The outer side of a laser welding head is what hits a fixture first, and it also has an open pocket with a mirror's flange in it. Design the guard for that side, 400 a year, to keep off spatter and bear a knock of 200 N at any edge. Its datum is the middle of four M4 threads at y ±18 and z ±30 mm in the head's flat side, which spans y −68 to 26 and z −38 to 40. The pocket covers y −48 to −24 and z −34 to 6, and a scanner motor hangs 20 mm below the head's underside, 44 mm inboard.

The side is flat and the guard may be too, so I cut it from 5 mm aluminium 5052 sheet. If a crash bends it, a new one is cheap and four screws away.

It measures 116 by 127 mm and overhangs the head's flat side all round, so an edge of the guard meets the fixture before that side does. The largest overhang is downward, 32 mm, which covers the hanging motor's 20 mm with some to spare. A 200 N knock at that lower edge bends the plate over the head's rim: 200 × 32 / (116 × 5² / 6) = 13 MPa, so it springs back.

Lying flat on the face, it also closes the mirror's pocket without a lid of its own. The holes are 4.5 mm and the corners have a 4 mm radius. A dark paint finishes it after tumbling.

The part in CadQuery (millimetres):

```python
"""Shield. Its x and y are the brief's y and z, and the middle of the four threads lies at (4, -92); z = 0 lies on the head, and +z looks outward."""

import cadquery as cq

CLEAR = {3: 3.4, 4: 4.5, 5: 5.5, 6: 6.6, 8: 9, 10: 11, 12: 13.5, 16: 18}

SHIELD = [(-76, -162), (40, -162), (40, -35), (-76, -35)]
SHIELD_RADIUS = 4
SHIELD_THICK = 5
SHIELD_SCREWS = [(-14, -122), (-14, -62), (22, -122), (22, -62)]

result = (
    cq.Workplane("XY")
    .polyline(SHIELD)
    .close()
    .extrude(SHIELD_THICK)
    .edges("|Z")
    .fillet(SHIELD_RADIUS)
    .faces(">Z")
    .workplane(origin=(0, 0, SHIELD_THICK))
    .pushPoints(SHIELD_SCREWS)
    .hole(CLEAR[4])
)
```
